Job: protect the battery cables of an electric load cart where they run along the inside of a frame girder.

- Contents: two cables of 12 mm diameter, carrying 110 A at full power and about 160 A for seconds, and one lead of 6 mm. They are pulled in after the frame is painted.
- The run passes four upright steel plates, each 7.94 mm thick, with a 46 mm round hole. Measured from the first plate's centre, the others stand at 350, 615 and 882 mm.
- The holes are in line, but the plates are welded and may be a few millimetres out.
- The part is fixed to the first and last plates, and must project beyond both so that a rubber bushing can be fitted at each end.
- Surroundings: dust, and knocks during battery work.
- One per cart, so 40 a year.

A straight steel tube covers the whole run and can be welded to the plates. I choose 40 mm outside diameter with a 2 mm wall. It passes the 46 mm holes with 6 mm of play, which takes up plates that are slightly out of line. The tube rests on the bottom of the holes and is welded at the first and last plates.

The 36 mm bore leaves room for end bushings. The two cables side by side take 24 mm, and the thin lead lies in the hollow above them, so all three can be pulled through.

The length is 912 mm: 882 mm between the outer plates' centres plus 15 mm at each end. That leaves 11 mm of tube beyond each plate's face, so the weld stays clear of the bushing's collar. The part is stock S235 tube, sawn square. It has no bends, which keeps pulling easy.

The part in build123d (millimetres):

```python
"""Power conduit. It runs along z from its end at z = 0; the first plate's centre is at z = 15."""

from build123d import *

BAY_Y, BAY_L = -140, 740
LUG_Y = 1425
BEAM_LEG = 75
BEAM_WALL = 9
CONDUIT_D = 40
CONDUIT_WALL = 2
CONDUIT_PAST = 15
DRIVE_SPAN, CASTOR_SPAN = 175, 185
DRIVE_Y = DRIVE_SPAN - LUG_Y
SWIVEL_Y = LUG_Y
BAY_SPAN = (BAY_L + BEAM_LEG - BEAM_WALL) / 2
WEBS_Y = [DRIVE_Y - DRIVE_SPAN, DRIVE_Y + DRIVE_SPAN, -810, BAY_Y - BAY_SPAN, BAY_Y + BAY_SPAN, 690, SWIVEL_Y - CASTOR_SPAN, SWIVEL_Y + CASTOR_SPAN]
CONDUIT_START = WEBS_Y[0] - CONDUIT_PAST
POWER_END = WEBS_Y[3] + CONDUIT_PAST
UP = (Align.CENTER, Align.CENTER, Align.MIN)
length = POWER_END - CONDUIT_START

with BuildPart() as tube:
    Cylinder(CONDUIT_D / 2, length, align=UP)
    Hole(CONDUIT_D / 2 - CONDUIT_WALL)

result = tube.part
```
